- Keeps a lithium pouch cell from rattling in its pocket when a toy robot is shaken or dropped.
- Datum: middle of the cell's upper edge, z = 0 at its crest.
- Cell: stands on edge, 42 mm long (x), 8 mm thick, 19 g. Long edges rounded by 2.4 mm. The pouch runs from x = -21 to 17; from there to x = 21 is its protection board, which must not be pressed.
- Above it: a flat circuit board with its underside at z = 2.8.
- The cell must come out for replacement, and may swell a little in thickness.
- No wet glue on the line.
- 20,000 a year.

The gap is 2.8 mm, and it varies with the cell and the mouldings. Soft foam, 4 mm thick when free, is squeezed by 30 % there. That takes up the scatter and presses gently, which a pouch cell needs.

The pad is 26 mm long. The robot is drawn with it centred at x = 4, so that it ends at x = 17, just where the pouch ends, with no margin: the cell can slide 0.6 mm either way in its pocket, and cutting and sticking add their own scatter, so the foam could reach over the protection board. It must therefore be stuck on centred at x = 2. It then ends at x = 15, 2 mm short of the protection board, and leaves it alone. It is 8 mm wide, the cell's full thickness, so once squeezed it also bears on part of the rounded edges.

Adhesive on one side sticks it to the circuit board. The cell stays free and lifts out once the board is off. It is cut from sheet on a steel-rule die, with corners rounded to 2 mm; no mould is needed.

The model, in CadQuery:

```python
"""Foam pad, drawn at its free thickness.

The origin is the middle of its lower face. In place and squeezed, that point lies at x = 2, z = 0 from the brief's datum; the upper face sticks to the circuit board.
"""

import cadquery as cq

PAD = (26, 8, 4)
PAD_R = 2

result = (
    cq.Workplane("XY")
    .box(*PAD, centered=(True, True, False))
    .edges("|Z")
    .fillet(PAD_R)
)
```
